A portable gas griddle stands on a garden table on four feet. Each must grip the table without marking it.

- It holds the case's flat underside 43 mm above the table.
- It is built round a steel stud on its vertical axis. Measured down from the case's underside, the stud has a collar 18 across and 2.5 thick, then a knurled root 7.2 across that ends 16 deep. The collar's top must bear directly on the case.
- Load: up to 230 N downward, when someone presses on one corner of the plate.
- The case is warm from burners above. The temperature at the foot has not been measured.
- Outdoor use: sun, rain, cooking grease wiped off.
- 600,000 a year, four to a griddle.

A foot that grips and doesn't scratch wants rubber. EPDM stands sun and rain, and more heat than natural rubber. Cooking grease swells it, so splashes must be wiped off and not left to soak in. It is compression moulded over the stud, so there is no joint to work loose: the rubber closes under the collar and keys into the knurl.

The collar stays flush with the top face, so the case clamps on steel and the rubber can't creep and slacken the nut.

The outside tapers from 25 mm at the top to 23 at the table, which lets the foot draw from its cavity. A 3 mm radius rounds the lower edge. A tapered core, 13 mm wide at its mouth and 22 deep, keeps the rubber from being one thick lump that cures slowly. It leaves 5 mm of rubber below the stud.

At 230 N the contact ring, about 98 mm², carries 2.3 MPa and spreads. The rear feet's temperature must be measured, since EPDM ages fast above about 150 °C.

The part in OpenSCAD (millimetres):

```openscad
// Foot.

$fn = 96;

FOOT_H = 43;
FOOT_D = 25;
// M8 stud moulded into the foot
STUD_WIRE = 7.2;
STUD_COLLAR_D = 18;
STUD_COLLAR_H = 2.5;
STUD_ROOT = 16;

FILLET_R = 3;
eps = 0.01;

module body() {
    lean = atan(1 / FOOT_H);  // the wall widens by 1 over the height
    fillet_x = FOOT_D / 2 - 1 + FILLET_R * (tan(lean) - 1 / cos(lean));
    steps = 24;

    rotate_extrude()
        polygon(concat(
            [[0, 0]],
            [for (i = [0 : steps])
                let (a = -90 + (90 - lean) * i / steps)
                [fillet_x + FILLET_R * cos(a), FILLET_R + FILLET_R * sin(a)]],
            [[FOOT_D / 2, FOOT_H], [0, FOOT_H]]
        ));
}

module foot() {
    difference() {
        body();

        // cored
        translate([0, 0, -eps])
            cylinder(h = FOOT_H - STUD_ROOT - 5 + eps, r1 = 6.5, r2 = 5.5);

        // the stud's root is knurled, and its collar flush with the foot's top, so that the nut clamps steel on steel
        translate([0, 0, FOOT_H - STUD_ROOT])
            cylinder(h = STUD_ROOT + eps, d = STUD_WIRE);
        translate([0, 0, FOOT_H - STUD_COLLAR_H])
            cylinder(h = STUD_COLLAR_H + eps, d = STUD_COLLAR_D);
    }
}

foot();
```
